- Moving top of a small air slide, carrying 4 kg. Datum: its front end x = 0, centreline y = 0, heights from the machine base.
- Load: four M5 at x = 11 and 46, y = ±17.5; 5 mm pins at x = 30, same y.
- Two roller rails hang beneath: tops at z = 29.95, backs at y = ±21.4, M4 screws from above at x = 20 and 64.5, y = ±18.5. The -y rail must be pressed inward at z = 26.2 to remove play.
- A fixed block, 14.7 mm wide, stands on the centreline up to z = 36.5 and passes lengthwise. The fixed body's top is at z = 22; the roller guide on it, 25 mm wide and midway between the rails, reaches z = 29.5.
- Front plate: M5 at y = ±22.5 and 3 mm pins at y = ±14, all z = 34. Rear stop plate: M3 at y = ±12.5, z = 33.8.
- The -y side also takes two M5 screws, at x = 55 and 65, z = 30.
- 8.5 mm bolt heads must pass down at x = 21 and 61, y = 0.
- Overall limits: z = 45, width 62 mm. 2,000 a year.

A channel section suits the job: rails in the corners, the fixed block in the middle. It is constant along the length, so I extrude it in 6063-T6, then machine the rail seats and load face and hard anodise it.

The channel is 17 mm wide and reaches z = 37.5, which clears the block by 1 mm above and 1.15 mm each side. The closest place is at the channel's 3 mm corner radii, where even a sharp-edged block keeps 0.28 mm. A 2.1 mm deck and a 0.4 mm relief put the top at z = 40. Over the rails the deck is 10 mm thick, enough for M5 holes that end 8.9 mm down at the drill point.

The skirts stop at z = 23, 1 mm above the body, and the deck beside the channel passes 0.45 mm above the roller guide. The -y rail seat is 0.2 mm wider, and three M4 set screws through that 6.4 mm skirt press the rail inward at roller height. Two 12 mm holes let the mounting bolts through.

CAD program (build123d, mm):

```python
"""Table."""

from math import radians, tan
from build123d import *

LENGTH, WIDTH, HEIGHT = 86, 56, 40
EDGE = 0.3
CORNER, END_BEVEL = 2.5, 0.6  # bevels along the top of table and plate; round the ends of table and body
PITCH = {2: 0.4, 2.5: 0.45, 3: 0.5, 4: 0.7, 5: 0.8, 6: 1, 8: 1}  # M8 is fine pitch
CLEAR = {2.5: 2.7, 3: 3.4, 4: 4.5, 5: 5.5}
DOWEL_D, DOWEL_H = 5, 5  # H7, for ISO 2338 pins
PIN_H = 4.5
PIN_Y, PIN_Z = 14, 34
PIN_TIGHT = 2.97
PLATE_T = 10
PLATE_SCREW_Y, PLATE_SCREW_Z = 22.5, 34
TABLE_L = LENGTH - PLATE_T
SKIRT_Z, SKIRT_R = 23, 0.4
RELIEF_W, RELIEF_H = 18, 0.4
CHANNEL_W, CHANNEL_Z, CHANNEL_R = 17, 37.5, 3  # width and corners
LOAD_X, LOAD_Y, LOAD_H = (11, 46), 17.5, 6  # depth
TABLE_DOWEL_X = 30
ACCESS_D = 12
RAIL_SCREW_X, RAIL_SCREW_Y = (20, 64.5), 18.5
RAIL_CBORE_D, RAIL_CBORE_H = 8, 5
PRELOAD_X = (20.5, 43, 60)
PRELOAD_GAP = 0.2
SIDE_TAP_X, SIDE_TAP_Z = (55, 65), 30
SIDE_TAP_H, SIDE_HOLE_H = 4.5, 5.7  # blind, so that no screw can reach the rail
PLATE_THREAD_H, STRIKER_THREAD_H = 7, 7
BODY_X = 12
MOUNT_X = (19, 59)
ROLLER_Z = 26.2
GUIDE_W = 25
RACE_GAP = 1.2  # between guide and rail
ROLLER_Y = (GUIDE_W + RACE_GAP) / 2
RAIL_W = 7.7
RAIL_H = 7.5
RAIL_BACK = RACE_GAP / 2 + RAIL_W
RAIL_TOP = ROLLER_Z + RAIL_H / 2
STRIKER_SCREW_Y = 12.5
STRIKER_SCREW_Z = 33.8
SIDES = (-1, 1)  # near, far
FRONT = (-1, 0, 0)
REAR = (1, 0, 0)
NEAR = (0, -1, 0)
UP = (0, 0, 1)


def outline(corners):
    """A sketch through corners (u, v), or (u, v, radius) where they are rounded."""
    with BuildSketch() as sketch:
        Polygon(*[c[:2] for c in corners], align=None)
        for u, v, radius in (c for c in corners if len(c) == 3):
            fillet(sketch.vertices().sort_by_distance((u, v, 0))[0], radius)
    face = sketch.sketch.face()
    return face if face.normal_at().Z > 0 else -face


def half_section(*corners):
    """The section of a round piece on the z axis, through corners (diameter, z)."""
    return Plane.XZ * outline([(c[0] / 2, *c[1:]) for c in corners])


def facing(way, points):
    """Places on a face that looks this way."""
    return Locations(*[Plane(p, z_dir=way) for p in points])


def drill_point(d):
    return d / 2 / tan(radians(59))


def tap_drill(d):
    return round(d - PITCH[d], 2)


def drilled_for(d, depth):
    """How deep the tap drill goes at full diameter."""
    return depth + 2 * PITCH[d]


def hole(*steps, point=False, mouth=EDGE):
    """Cuts a hole of steps (diameter, depth) with a chamfered mouth at each current place."""
    first, (last, floor) = steps[0][0], steps[-1]
    corners, top = [(0, 0), (first + 2 * mouth, 0)], mouth
    for d, depth in steps:
        corners += [(d, -top), (d, -depth)]
        top = depth
    corners.append((0, -floor - point * drill_point(last)))
    add(Solid.revolve(half_section(*dict.fromkeys(corners)), 360, Axis.Z), mode=Mode.SUBTRACT)


def thread_mouth(d):
    return 0.3 if d >= 5 else 0.1


def tapped_hole(d, depth):
    hole((d, depth), (tap_drill(d), drilled_for(d, depth)), point=True, mouth=thread_mouth(d))


def reamer_drill(d):
    return round(d - 0.2, 1)


def reamed_hole(d, depth):
    hole((d, depth), (reamer_drill(d), depth + 0.5), point=True)


def bevel_ends(rim, length):
    """Bevels both ends of an extrusion along its outer rim."""
    with BuildPart() as bar:
        extrude(Plane.YZ * outline(rim), length)
        chamfer(bar.edges().filter_by(Axis.X, reverse=True), END_BEVEL)
    add(bar.part, mode=Mode.INTERSECT)


def table_rim():
    y = WIDTH / 2
    return [(s * u, z) for s in SIDES for u, z in ((y, SKIRT_Z), (y, HEIGHT - CORNER), (y - CORNER, HEIGHT))[::s]]


def table_corners(stock=0):
    """The channel section; stock is left on the load faces and in the rail seats."""
    y, seat, channel, relief = WIDTH / 2, ROLLER_Y + RAIL_BACK - stock, CHANNEL_W / 2, RELIEF_W / 2
    far = [(channel, CHANNEL_Z, CHANNEL_R), (channel, RAIL_TOP - stock), (seat, RAIL_TOP - stock), (seat, SKIRT_Z), (y, SKIRT_Z, SKIRT_R), (y, HEIGHT - CORNER),
           (y - CORNER - stock, HEIGHT + stock), (relief + RELIEF_H + stock, HEIGHT + stock), (relief, HEIGHT - RELIEF_H)]
    near = [(-c[0] - PRELOAD_GAP * (c[0] == seat), *c[1:]) for c in far]
    return far + near[::-1]


with BuildPart() as table:
    extrude(Plane.YZ * outline(table_corners()), TABLE_L)
    bevel_ends(table_rim(), TABLE_L)
    with facing(UP, [(x, s * LOAD_Y, HEIGHT) for x in LOAD_X for s in SIDES]):
        tapped_hole(5, LOAD_H)
    with facing(UP, [(TABLE_DOWEL_X, s * LOAD_Y, HEIGHT) for s in SIDES]):
        reamed_hole(DOWEL_D, DOWEL_H)
    with facing(UP, [(x, s * RAIL_SCREW_Y, HEIGHT) for x in RAIL_SCREW_X for s in SIDES]):
        hole((RAIL_CBORE_D, RAIL_CBORE_H), (CLEAR[4], HEIGHT - RAIL_TOP))
    with facing(UP, [(BODY_X + x - PLATE_T, 0, HEIGHT - RELIEF_H) for x in MOUNT_X]):
        hole((ACCESS_D, HEIGHT - CHANNEL_Z))
    with facing(NEAR, [(x, -WIDTH / 2, ROLLER_Z) for x in PRELOAD_X]):
        hole((4, WIDTH / 2 - RAIL_SCREW_Y), mouth=thread_mouth(4))
    with facing(NEAR, [(x, -WIDTH / 2, SIDE_TAP_Z) for x in SIDE_TAP_X]):
        hole((5, SIDE_TAP_H), (tap_drill(5), SIDE_HOLE_H))
    with facing(FRONT, [(0, s * PLATE_SCREW_Y, PLATE_SCREW_Z) for s in SIDES]):
        tapped_hole(5, PLATE_THREAD_H)
    with facing(FRONT, [(0, s * PIN_Y, PIN_Z) for s in SIDES]):
        reamed_hole(PIN_TIGHT, PIN_H)
    with facing(REAR, [(TABLE_L, s * STRIKER_SCREW_Y, STRIKER_SCREW_Z) for s in SIDES]):
        tapped_hole(3, STRIKER_THREAD_H)

result = table.part
```
